In a servo's gearbox, a hardened steel pin is fixed at its lower end in a moulded plastic deck, and two gears turn on it. This part joins pin and deck.

Requirements:
- pin Ø2.5 mm, held fast, entering from the gear side;
- deck 2.2 mm thick, with a Ø5.96 mm hole; the underside stays flush;
- about 250 N sideways from the pin at stall;
- the lowest gear, its teeth reaching 7.3 mm from the axis, must not rub on the deck, and its underside runs 0.25 mm above the deck's floor;
- greased, indoors;
- 20,000 a year.

The pin alone would press the plastic with 250 / (2.5 × 2.2) = 45 MPa. A Ø6 bush brings that down to about 20 MPa.

It is turned from brass C360, which cuts quickly and runs well against a steel gear. The outside is knurled to bite into the deck, with 0.15 mm chamfers at both ends. The bore is reamed to Ø2.48, which gives the pin 0.02 mm of press, and a 0.3 mm lead-in at the top starts it straight.

The bush is 2.4 mm long, so it stands 0.2 mm proud of the deck. The gear's hub rests on that brass face, and its teeth stay clear of the plastic.

CAD program (CadQuery, mm):

```python
"""Deck bush. Its outside is knurled, to bite into the plastic; the pin enters at its top."""

import cadquery as cq

LEAD_IN = 0.3
DECK_T = 2.2
BUSH_PROUD = 0.2
MIDDLE_PIN_D = 2.5
PIN_PRESS = 0.02
BUSH_D = 6
BUSH_HEIGHT = DECK_T + BUSH_PROUD
BUSH_BORE = MIDDLE_PIN_D - PIN_PRESS
BUSH_EDGE = 0.15

bush = (
    cq.Workplane("XY")
    .circle(BUSH_D / 2)
    .extrude(BUSH_HEIGHT)
    .edges("%CIRCLE")
    .chamfer(BUSH_EDGE)
    .faces(">Z")
    .workplane()
    .hole(BUSH_BORE)
    .faces(">Z")
    .edges(cq.selectors.RadiusNthSelector(0))
    .chamfer(LEAD_IN)
)

result = bush
```
